Keep splashes and wet clippings out of a mower's battery bay, whose cover is taken off every few years.
- The bay's opening is 190 × 72 mm with 4 mm corners.
- The cover has a groove round it, 1.4 mm deep, from 0.2 mm inside the opening's edge to 3.8 mm outside it.
- Cover and housing meet face to face outside the groove. Both are moulded plastic and may be a few tenths out of flat.
- The cover's screws hold in plastic, so the closing force must stay low.
- Temperatures from frost to a hot lawn in sun.
- 20,000 a year, laid in by hand.

A soft seal is needed, because the cover is plastic and its screws can't press hard. Closed-cell foam takes up a few tenths of unevenness at low force and doesn't soak up water.

The frame is 2 mm thick. In the 1.4 mm groove it is squeezed by 30 %, and the faces that meet outside the groove stop it from being crushed further. It is 3.2 mm wide in a 4 mm groove, so it drops in with 0.4 mm on each side and has somewhere to bulge.

I cut it in one piece with a steel-rule die, 196.8 × 78.8 mm outside. A strip laid round the groove would waste less foam, but would leave a joint that can leak. The corners follow the groove, so the width is the same all round.

The part in build123d (millimetres):

```python
"""Battery gasket."""

from math import atan2, cos, tan
from build123d import *

BAY = (-23, -66, 190, 72)
GASKET_T = 2
GASKET_EDGES = (3.4, 0.2)


def rect(x0, x1, y0, y1, r=0):
    (x0, x1), (y0, y1) = sorted((x0, x1)), sorted((y0, y1))
    return [(x0, y0, r), (x1, y0, r), (x1, y1, r), (x0, y1, r)]


def oblong(x, y, length, width, r=None):
    return rect(x - length / 2, x + length / 2, y - width / 2, y + width / 2, min(length, width) / 2 - 0.2 if r is None else r)


def walk(corners, inset):
    """Each corner (x, y, radius) of an anticlockwise outline, drawn in by inset: its point, the ways in and out, the turn, its radius."""
    points = [Vector(c[0], c[1]) for c in corners]
    for i, p in enumerate(points):
        a, b = (p - points[i - 1]).normalized(), (points[(i + 1) % len(points)] - p).normalized()
        yield p + Vector(-a.Y - b.Y, a.X + b.X) * (inset / (1 + a.dot(b))), a, b, atan2(a.cross(b).Z, a.dot(b)), (*corners[i], 0)[2]


def outline(corners, z=0, inset=0):
    """Lines and corner arcs at height z."""
    stops, edges = [], []
    for p, a, b, turn, r in walk(corners, inset):
        p, r = p + Vector(0, 0, z), r and max(r - inset * (1 if turn > 0 else -1), 0.4)
        back = r * tan(abs(turn) / 2)
        stops.append((p - a * back, p + (b - a).normalized() * r * (1 / cos(turn / 2) - 1), p + b * back) if r else (p, None, p))
    for (start, middle, end), following in zip(stops, stops[1:] + stops[:1]):
        if middle is not None:
            edges.append(Edge.make_three_point_arc(start, middle, end))
        edges.append(Edge.make_line(end, following[0]))
    return Wire(edges)


def gasket_frame(opening, z0, z1, play=0):
    return Solid.extrude(Face(outline(oblong(*opening, 4), z0, -GASKET_EDGES[0] - play), [outline(oblong(*opening, 4), z0, play - GASKET_EDGES[1])]), (0, 0, z1 - z0))


with BuildPart() as gasket:
    add(gasket_frame(BAY, 0, GASKET_T))

result = gasket.part
```
